Eighteen nested packets of magnetic ribbon carry the flux of a transformer core. This is the innermost. Its turns must open at one short side, to let coils onto the legs.

Requirements, measured from the window's centre:

- It is wound on a steel liner with outer faces at y = ±54.3 mm and x = +91.8 mm, and corners of 6.7 mm radius. The liner is 142 mm wide.
- At the opening side the packet's inner face lies at x = −91.8 mm. That side is straight for y = ±47.6 mm, and all cuts must fall there.
- It may be 3.15 mm thick in the legs and 4 mm at the opening side. The next packet lies directly on it.
- It carries one eighteenth of the flux for 2.0 V a turn at 50 Hz, and may draw at most 0.77 VA.
- It works at up to 110 °C.
- 3,000 of this innermost size are needed a year.

The flux share is 0.111 V a turn. With 105 amorphous iron ribbons of 0.025 x 142 mm, the section is 373 mm² and works at 1.34 T, below saturation at 1.56 T.

The ribbons are sheared and laid in seven groups of 15, each 0.425 mm thick with its air, which makes 2.98 mm in the legs. A plain butt cut would push each group's flux into the other six and saturate them. So each group laps its own other end by 10 mm, and stops 4 mm short of the next to leave room for ends that fan out.

Steps of 14 mm make a staircase 94 mm long, which just fits the 95.2 mm straight. An eighth group would not fit.

The laps lift one half of the packet by one group and 0.05 mm of air, so the opening side is 3.45 mm thick. Excitation is to be tested. The solid shows the packet's outline and staircase, not each ribbon.

The part in FreeCAD (millimetres):

```python
"""Ribbon packet 1. One packet of ribbon groups, counted from the window. Its far half lies one group further out and laps the near half in a staircase."""

import FreeCAD as App
import Part
from FreeCAD import Vector

RIBBON_W = 142
WINDOW_L, WINDOW_W, WINDOW_R = 183, 108, 6.4  # inside the main liner; joint liner, tapes and epoxy leave 180 x 105 clear for the coils
GROUP_T = 0.425
GROUPS = 7
LAP = 10  # each group laps its own other end by this
END_GAP = 4  # between the ends of neighbouring groups: room for the sheared ends to fan
LAP_GAP = 0.05  # air between lapped ends
SHEET_T = 0.3  # liners and wrap
PACKET_T = GROUPS * GROUP_T
STEP = LAP + END_GAP  # from one group's lap to the next
JOINT_Y = (GROUPS * STEP - END_GAP) / 2  # the staircase of laps reaches this far each way
PACKET_SWELL = GROUP_T + LAP_GAP  # the laps add one group to each packet there


def outline(build, swell=0):
    """The block inside the turn that lies `build` outside the window, and `swell` further out in the joint yoke."""
    length, width = WINDOW_L + 2 * build + swell, WINDOW_W + 2 * build
    block = Part.makeBox(length, width, RIBBON_W, Vector(-WINDOW_L / 2 - build - swell, -width / 2, 0))
    corners = [e for e in block.Edges if e.BoundBox.ZLength > RIBBON_W / 2]
    return block.makeFillet(WINDOW_R + build, corners)


def half_turn(build, thickness, swell, y_min):
    """The near (y_min = -2 * WINDOW_W) or far (y_min = 0) half of a turn that lies on that block."""
    turn = outline(build + thickness, swell).cut(outline(build, swell))
    return turn.common(Part.makeBox(3 * WINDOW_L, 2 * WINDOW_W, RIBBON_W, Vector(-1.5 * WINDOW_L, y_min, 0)))


number = 1

# Its 105 loose ribbons are drawn as one solid
build, swell = SHEET_T + (number - 1) * PACKET_T, (number - 1) * PACKET_SWELL
x = -WINDOW_L / 2 - build - swell
near = half_turn(build, PACKET_T, swell, -2 * WINDOW_W)
far = half_turn(build, PACKET_T, swell + PACKET_SWELL, 0)
joint = Part.makeBox(2 * WINDOW_L, 2 * JOINT_Y, RIBBON_W, Vector(-2 * WINDOW_L, -JOINT_Y, 0))
packet = near.fuse(far).cut(joint)

groups = []
for k in range(GROUPS):
    x_group = x - (k + 1) * GROUP_T
    groups.append(Part.makeBox(GROUP_T, 2 * JOINT_Y - k * STEP, RIBBON_W, Vector(x_group, -JOINT_Y, 0)))
    lap = LAP + k * STEP
    groups.append(Part.makeBox(GROUP_T, lap, RIBBON_W, Vector(x_group - PACKET_SWELL, JOINT_Y - lap, 0)))

result = packet.multiFuse(groups).removeSplitter()
Part.show(result)
```
